Four of these axles go into each folding drone, 200,000 a year; each one lets an arm turn by hand, holds down a 54 N spring, and keeps a face cam from turning while it slides. On the hinge axis, with z 0 at the arm's underside, the hull offers a socket of 6.1 mm with flats 4.7 mm apart from z −2.6 to −0.4 and a 2 mm screw from below reaching z 4.2; the arm has a 6.25 mm bore up to z 4.6 and above it a 12 mm pocket; the cam is 11.6 mm across with a 6.35 mm bore, lies from z 5 to 6.5, rises 0.5 mm, and has two opposite 50° keyways outside 4.6 mm radius, each flank set back a further 0.1 mm for play, and their common centre line parallel to the socket's flats; the spring is 9 mm outside, 6.8 mm inside, and ends at z 12.2. The cover rests at z 13.3 and sends down a 1.7 mm screw to z 8.3, and the detent twists the axle with up to 0.3 N·m.

One piece does the work of axle, spring seat and key, so it is moulded, in glass-filled nylon for stiffness under the lasting spring load. The shaft is 6 mm across and has a foot with flats 4.6 mm apart, which passes the detent's twist into the hull. The foot's edges are bevelled to find the socket.

The head is 11.8 mm across and seats the spring at z 12.2. A skirt hangs from it outside the spring, from 4.7 to 5.9 mm radius. Below z 7.6 only two legs of it remain, which run in the cam's keyways. Keying at the rim keeps the force low: 0.3 N·m / (2 × 5.2 mm) = 29 N a leg. The legs end at z 4.85, 0.25 mm above the pocket's floor.

Separate pilot holes from below and above leave 3 mm of solid between them, so the cover's screw can come out without loosening the hinge.

CAD program (CadQuery, mm):

```python
"""Hinge pin. The arm's axle, z = 0 at the root's underside: its flatted foot stands in the hull, its head seats the spring, and two legs of its skirt key the cam."""

import math
import cadquery as cq

SHELL_PILOT = 1.3
HINGE_PILOT = 1.55
SEAT = 1.0  # under a sunk head
PIN_D = 6
PIN_FLATS = 4.6
PIN_FOOT = 2.2
PIN_HEAD = 1.1
PIN_SKIRT = (4.7, 5.9)
KEY_ARC = 50
LEAD_IN = 0.4
SHIM_T = 0.4
NOTCH_Z = 4.6
CAM_D = 11.6
CAM_T = 1.5
CAM_LIFT = 0.9
CAM_REST = 0.4
SPRING_FITTED = 5.7
CAM_Z = NOTCH_Z + CAM_REST
SPRING_SEAT = CAM_Z + CAM_T + SPRING_FITTED
PIN_BOTTOM, PIN_TOP = -SHIM_T - PIN_FOOT, SPRING_SEAT + PIN_HEAD
HINGE_SEAT, HINGE_SCREW_L, COVER_SCREW_L = PIN_BOTTOM - 1.2, 8, 6


def slope(degrees):
    return math.tan(math.radians(degrees))


def polar(r, degrees):
    return r * math.cos(math.radians(degrees)), r * math.sin(math.radians(degrees))


def turned(profile):
    """A profile of (r, z) revolved about z."""
    return cq.Workplane("XZ").polyline(profile).close().revolve(360, (0, 0, 0), (0, 1, 0))


def pilot_hole(pilot, mouth, floor):
    """A pilot with its lead-in."""
    way = math.copysign(1, floor - mouth)
    return turned([(0, mouth - way * 0.1), (pilot / 2 + 0.35, mouth - way * 0.1), (pilot / 2, mouth + way * 0.25), (pilot / 2, floor), (0, floor)])


(inner, outer), r, lean = PIN_SKIRT, PIN_D / 2, slope(0.55)
tip, hem = NOTCH_Z + 0.25, CAM_Z + CAM_T + CAM_LIFT + 0.2
taper = (SPRING_SEAT - tip) * lean
flat = [(PIN_FLATS / 2 - LEAD_IN - 0.1, PIN_BOTTOM - 0.1), (PIN_D, PIN_BOTTOM - 0.1), (PIN_D, -0.2), (PIN_FLATS / 2, -0.2), (PIN_FLATS / 2, PIN_BOTTOM + LEAD_IN)]

pin = turned([(0, PIN_BOTTOM), (r - LEAD_IN, PIN_BOTTOM), (r + (PIN_BOTTOM + LEAD_IN) * lean, PIN_BOTTOM + LEAD_IN), (r + SPRING_SEAT * lean, SPRING_SEAT), (inner, SPRING_SEAT),
              (inner + taper, tip), (outer - taper - 0.01, tip), (outer, PIN_TOP - LEAD_IN), (outer - LEAD_IN, PIN_TOP), (0, PIN_TOP)])

# The skirt is cut away up to its hem, but for the two legs on +y and -y
wedge = (
    cq.Workplane("XY", origin=(0, 0, tip - 0.2))
    .polyline([(0, 0), polar(CAM_D, -KEY_ARC / 2), polar(CAM_D, KEY_ARC / 2)])
    .close()
    .extrude(hem + 1 - (tip - 0.2))
    .faces("<Z")
    .edges()
    .chamfer(LEAD_IN + 0.2)
)
gaps = (
    cq.Workplane("XY", origin=(0, 0, tip - 0.1))
    .circle(outer + 1)
    .circle(inner - 0.5)
    .extrude(hem - (tip - 0.1))
)
for angle in (90, 270):
    gaps = gaps.cut(wedge.rotate((0, 0, 0), (0, 0, 1), angle))
pin = pin.cut(gaps)

# Flats of the foot
foot_cut = cq.Workplane("XZ").polyline(flat).close().extrude(PIN_D, both=True)
pin = pin.cut(foot_cut).cut(foot_cut.mirror("YZ"))

# For the hinge's own screw from below, and the cover's from above
pin = pin.cut(pilot_hole(HINGE_PILOT, PIN_BOTTOM, HINGE_SEAT + HINGE_SCREW_L + 0.55))
pin = pin.cut(pilot_hole(SHELL_PILOT, PIN_TOP, PIN_TOP + SEAT - COVER_SCREW_L - 0.55))

result = pin
```
